Design the middle housing of a servo motor. It holds the stator core, carries its heat outward and joins the two end housings, which stand 96.5 mm apart. Measure from the front face, on the shaft axis, y up.

The core is steel, 88.1 in diameter and 51 long, and starts 11.3 behind the front face. Each of its twelve teeth has a notch in the back, 4.1 wide with its floor 42.6 from the axis, at 15° from the top and every 30° on. It must neither turn under 13.5 N m nor come loose; the joint may pass 120 °C.

The front flange has an 87 spigot, 3.6 long, and M4 screws at (±45, ±26) that reach 7.8 in. The rear housing has an 88 spigot, 4 long, and M3 screws at (±45, 25) and (±22.5, −45) that reach 8.7 in. M8 mounting bolts pass outside at (±40.7, ±40.7). Both ends are about 98 square. Yearly need: 6,000.

The section can be the same over the whole length, so I extrude it in 6063-T6, which conducts well, saw it 1 mm over length and face both ends to 96.5, square to the bore.

The outline is a 94 mm tube with a flat on each side, 98 across. The flats give metal for the screw threads; the hollow corners leave 9.7 mm from each mounting bolt's axis to the nearest metal. V-grooves thin the sides to the same 3 mm wall as the tube.

The bore is 88, so the core sits with 0.1 mm of interference. Aluminium outgrows steel by about 11×10⁻⁶ per kelvin, so the grip lasts 0.1/(88 × 11×10⁻⁶) = 103 K above room temperature, to about 123 °C. Past that a pin must take the torque: a 4 mm hole through the wall, 55.8 behind the front face, meets one of the core's notches. 13.5 N m at 43.3 mm is 312 N. The notch runs the whole length of the core, so the pin keeps it from turning but not from sliding or rattling. The core's back must therefore also be coated with a retaining compound for 200 °C before the hot housing goes on.

The front bore stays at 87, and the small step is the core's stop. Threads are 11 deep at both ends.

The model, in FreeCAD:

```python
"""Stator housing. Its front face is z = 0, and it runs toward -Z. STACK_AT and STATOR_PIN_AT count from the front flange's mounting face, FLANGE_T ahead of that."""

import math
import FreeCAD as App
import Part
from FreeCAD import Vector

LEAD_IN = 0.5
PITCH = {3: 0.5, 4: 0.7, 6: 1, 10: 0.75}
DRILL_POINT = 140
FLANGE_T = 10.2
FLANGE_SCREW = (45, 26)
HOUSING_W, HOUSING_L, TUBE_D = 98, 96.5, 94
SIDE_W, TOP_W, RIB_EDGE_R, RIB_ROOT_R = 62, 53, 1, 4
GROOVE_FROM, GROOVE_AT, GROOVE_TO, GROOVE_DEPTH = 11.2, 18.2, 22.2, 5.6
STATOR_D, FRONT_BORE = 88, 87
STATOR_PIN, STATOR_PIN_ANGLE, STATOR_PIN_AT, STATOR_PIN_FROM, PIN_SPOT_D, PIN_SPOT_AT = (4, 6), 195, 66, 42.7, 6, 49.4  # from below; 312 N at peak torque
REAR_SCREWS = [(45, 25), (-45, 25), (-22.5, -45), (22.5, -45)]
HOUSING_TAP_DEPTH = 11
STACK_AT = 21.5


def four(x, y):
    return [(x, y), (-x, y), (-x, -y), (x, -y)]


FLANGE_SCREWS = four(*FLANGE_SCREW)
STATOR_PIN_AXIS = App.Rotation(Vector(0, 0, 1), STATOR_PIN_ANGLE).multVec(Vector(0, 1, 0))  # points outward, through the back of a tooth


def lean(height, angle):
    return height * math.tan(math.radians(angle))


def section(corners):
    """Half the section of a round piece, through corners (radius, z)."""
    points = [Vector(radius, 0, z) for radius, z in corners]
    return Part.Face(Part.makePolygon(points + points[:1]))


def drilled_depth(size, depth):
    return depth + 2 * PITCH[size]


def tapped_hole(size, depth):
    """A blind thread that goes down from z = 0, with the tap drill's hole beyond it."""
    core, end = (size - PITCH[size]) / 2, drilled_depth(size, depth)
    profile = section([(0, 0), (size / 2, 0), (size / 2, -depth), (core, -depth), (core, -end), (0, -end - lean(core, 90 - DRILL_POINT / 2))])
    return profile.revolve(Vector(0, 0, 0), Vector(0, 0, 1), 360)


def fillet_upright(shape, radius, chosen):
    """Round the full-length edges whose place (x, y) is chosen."""
    edges = [e for e in shape.Edges if e.BoundBox.ZLength > HOUSING_L - 0.01 and chosen(e.CenterOfMass.x, e.CenterOfMass.y)]
    return shape.makeFillet(radius, edges)


def housing_body():
    """A tube with a flat on each side; the corners are hollow, for the mounting bolts."""
    side = HOUSING_W / 2
    tube = Part.makeCylinder(TUBE_D / 2, HOUSING_L, Vector(0, 0, -HOUSING_L))
    sides = Part.makeBox(HOUSING_W, SIDE_W, HOUSING_L, Vector(-side, -SIDE_W / 2, -HOUSING_L))
    top = Part.makeBox(TOP_W, HOUSING_W, HOUSING_L, Vector(-TOP_W / 2, -side, -HOUSING_L))
    body = tube.multiFuse([sides, top]).removeSplitter()
    body = fillet_upright(body, RIB_ROOT_R, lambda x, y: abs(math.hypot(x, y) - TUBE_D / 2) < 0.01)
    body = fillet_upright(body, RIB_EDGE_R, lambda x, y: max(abs(x), abs(y)) > side - 0.01)
    for u, v in four(1, 1):
        points = [Vector(u * side, v * GROOVE_FROM, 0), Vector(u * (side - GROOVE_DEPTH), v * GROOVE_AT, 0), Vector(u * side, v * GROOVE_TO, 0)]
        groove = Part.Face(Part.makePolygon(points + points[:1])).extrude(Vector(0, 0, -HOUSING_L))
        body = body.cut(groove)
    return fillet_upright(body, 0.6, lambda x, y: abs(y) < GROOVE_TO + 0.01)


step, front, rear = FLANGE_T - STACK_AT, FRONT_BORE / 2, STATOR_D / 2
housing = housing_body()
bore = section([(0, 0), (front + LEAD_IN, 0), (front, -LEAD_IN), (front, step), (rear, step), (rear, LEAD_IN - HOUSING_L), (rear + LEAD_IN, -HOUSING_L), (0, -HOUSING_L)])
housing = housing.cut(bore.revolve(Vector(0, 0, 0), Vector(0, 0, 1), 360))

flange_hole = tapped_hole(4, HOUSING_TAP_DEPTH)
for x, y in FLANGE_SCREWS:
    housing = housing.cut(flange_hole.translated(Vector(x, y, 0)))

rear_hole = tapped_hole(3, HOUSING_TAP_DEPTH).rotated(Vector(0, 0, 0), Vector(1, 0, 0), 180)
for x, y in REAR_SCREWS:
    housing = housing.cut(rear_hole.translated(Vector(x, y, -HOUSING_L)))

pin_centre = Vector(0, 0, FLANGE_T - STATOR_PIN_AT)
pin_spot = Part.makeCylinder(PIN_SPOT_D / 2, PIN_SPOT_D, pin_centre + STATOR_PIN_AXIS * PIN_SPOT_AT, STATOR_PIN_AXIS)
pin_hole = Part.makeCylinder(STATOR_PIN[0] / 2, PIN_SPOT_AT - STATOR_PIN_FROM, pin_centre + STATOR_PIN_AXIS * STATOR_PIN_FROM, STATOR_PIN_AXIS)
housing = housing.cut(pin_spot).cut(pin_hole)

result = housing
Part.show(result)
```
